Inside a small drone, a video transmitter has to sit above the control board without touching it. A flat support is wanted for it. Positions are from the board's centre, y forward.

- M2 screws stand at (±18.03, 0) and (0, -18.03). The support rests on 4.5 mm soft grommets there, under lock nuts 4 mm across flats.
- Transmitter: 12 x 21 mm, 1.2 g, centred at y -4.6, stuck down with a foam pad 10 x 14 mm centred at y -6.
- The board's top is 2.6 mm below, with live solder joints.
- Wires rise from the board to the transmitter's front edge, at y 5.9, and need a free way up.
- It sees vibration and crashes.
- Number needed: 3,000 a year.

Live joints lie just below, so the support must insulate. I use 0.5 mm PET sheet, which is light and tough and needs no finishing. The load is only 1.2 g.

The shape follows the three screws: a triangle with ears of 2.4 mm radius, just larger than the grommets, and 2.1 mm holes. The front edge is cut back to y 1.4 between the side ears. That still supports the whole foam pad, which ends at y 1, and leaves the transmitter's front overhanging so that the wires can come up freely.

It is flat with only round holes and a simple outline, so one stroke of a steel-rule die makes it. At 3,000 a year such a die is enough.

The part in build123d (millimetres):

```python
"""Carrier."""

import math
from build123d import *

def polar(radius, degrees):
    return radius * math.cos(math.radians(degrees)), radius * math.sin(math.radians(degrees))


M2_CLEAR = 2.1
STACK_PITCH = 25.5
STACK_HOLES = [polar(STACK_PITCH / math.sqrt(2), a) for a in (90, 180, 270, 0)]  # front, left, rear, right
CARRIER_T, CARRIER_FRONT, CARRIER_EAR_R = 0.5, 1.4, 2.4


def outline(corners, closed=True):
    """Lines through corners (x, y, radius), each rounded by its radius: a face, or the edges of an open run."""
    points, runs = [Vector(c[0], c[1]) for c in corners], []
    for k, (point, corner) in enumerate(zip(points, corners)):
        if len(corner) < 3 or not corner[2]:
            runs.append((point, point, None))
            continue
        back, on = (points[k - 1] - point).normalized(), (points[(k + 1) % len(points)] - point).normalized()
        half = math.radians(back.get_angle(on)) / 2
        start, end = (point + way * (corner[2] / math.tan(half)) for way in (back, on))
        runs.append((start, end, Edge.make_three_point_arc(start, point + (back + on).normalized() * (corner[2] / math.sin(half) - corner[2]), end)))
    edges = []
    for k, (_, end, arc) in enumerate(runs):
        edges += [arc] if arc else []
        edges += [Edge.make_line(end, runs[(k + 1) % len(runs)][0])] if closed or k + 1 < len(runs) else []
    if not closed:
        return edges
    face = Face(Wire(edges))
    return face if face.normal_at().Z > 0 else -face


def carrier_outline():
    with BuildSketch(mode=Mode.PRIVATE) as plan:
        add(outline(STACK_HOLES[1:]))
        offset(amount=CARRIER_EAR_R)
        with Locations((0, CARRIER_FRONT)):
            Trapezoid(2 * (STACK_HOLES[3][0] - CARRIER_EAR_R), CARRIER_EAR_R, 135, align=(Align.CENTER, Align.MIN), mode=Mode.SUBTRACT)
    return plan.face()


with BuildPart() as carrier:
    extrude(carrier_outline(), amount=CARRIER_T, dir=(0, 0, 1))
    with Locations(*STACK_HOLES[1:]):
        Hole(M2_CLEAR / 2)

result = carrier.part
```
